This is the pressure tube of a single-acting lift cylinder on a forklift mast.

Requirements:
- A 50 mm piston, 40 mm long, slides in it through a stroke of 1,455 mm. Lowered, its underside is 6 mm above the tube's lower end; raised, its top may reach the upper end but not pass it.
- The oil reaches 15 MPa at the relief valve.
- A base closes the lower end and a threaded head slips over the upper one. Both are welded on and are made to suit the tube.
- The piston goes in from the top, through the head, with its rubber seal fitted, and the seal must not be cut. Free, the seal measures 51.4 mm across; the head's bore narrows from 52 to 50 mm just above the tube.
- On its way up the mast the tube passes a ring bored 63 mm, and needs at least 1 mm of room all round.
- 600 a year.

Piston and stroke settle the length: 6 + 1,455 + 40 = 1,501 mm. The bore is 50 mm. A 5 mm wall makes the outside 60 mm, which leaves 1.5 mm of room in the ring.

At 15 MPa the inner skin sees 15 x (30² + 25²) / (30² - 25²) = 83 MPa, under a quarter of S355's yield. The rest is reserve for the welds at both ends, which this steel takes without trouble.

Honed cylinder tube comes with the running surface finished, so the part is only sawn to length. One cut remains: a ground cone opens the mouth from 50 to 51 mm over 3 mm. It is too narrow to catch the free seal of 51.4 mm, which the head's own cone presses down to 50 mm first. The tube's cone then leads the seal over the joint, where a head welded on slightly off centre would otherwise leave a square edge in its way.

The part in FreeCAD (millimetres):

```python
"""Barrel."""

import FreeCAD as App
import Part
from FreeCAD import Vector

T13 = 12.7
T19 = 19.05
FORK_LOW = 90
FORK_HIGH = 3000
STROKE = (FORK_HIGH - FORK_LOW) / 2
LEG_H = 60
LEG_Z = 18
BASE_Z = LEG_Z + LEG_H
FLOOR_Z = BASE_Z + T13
MAST_Z = FLOOR_Z + T19
BARREL_D = 60
BORE_D = 50
FOOT_H = 32
FOOT_SPIGOT = 6
PISTON_H = 40
ROD_LEAD_IN = (0.5, 3)
PISTON_Z = MAST_Z + FOOT_H + FOOT_SPIGOT
BARREL_TOP = PISTON_Z + PISTON_H + STROKE


def turned(*corners):
    """A turned piece from half its section: corners (diameter, z)."""
    points = [Vector(d / 2, 0, z) for d, z in corners]
    face = Part.Face(Part.makePolygon(points + points[:1]))
    return face.revolve(Vector(0, 0, 0), Vector(0, 0, 1), 360)


BARREL_L = BARREL_TOP - MAST_Z - FOOT_H


def make_barrel():
    drop, length = ROD_LEAD_IN
    return turned((BORE_D, 0), (BARREL_D, 0), (BARREL_D, BARREL_L), (BORE_D + 2 * drop, BARREL_L), (BORE_D, BARREL_L - length))


result = make_barrel()
Part.show(result)
```
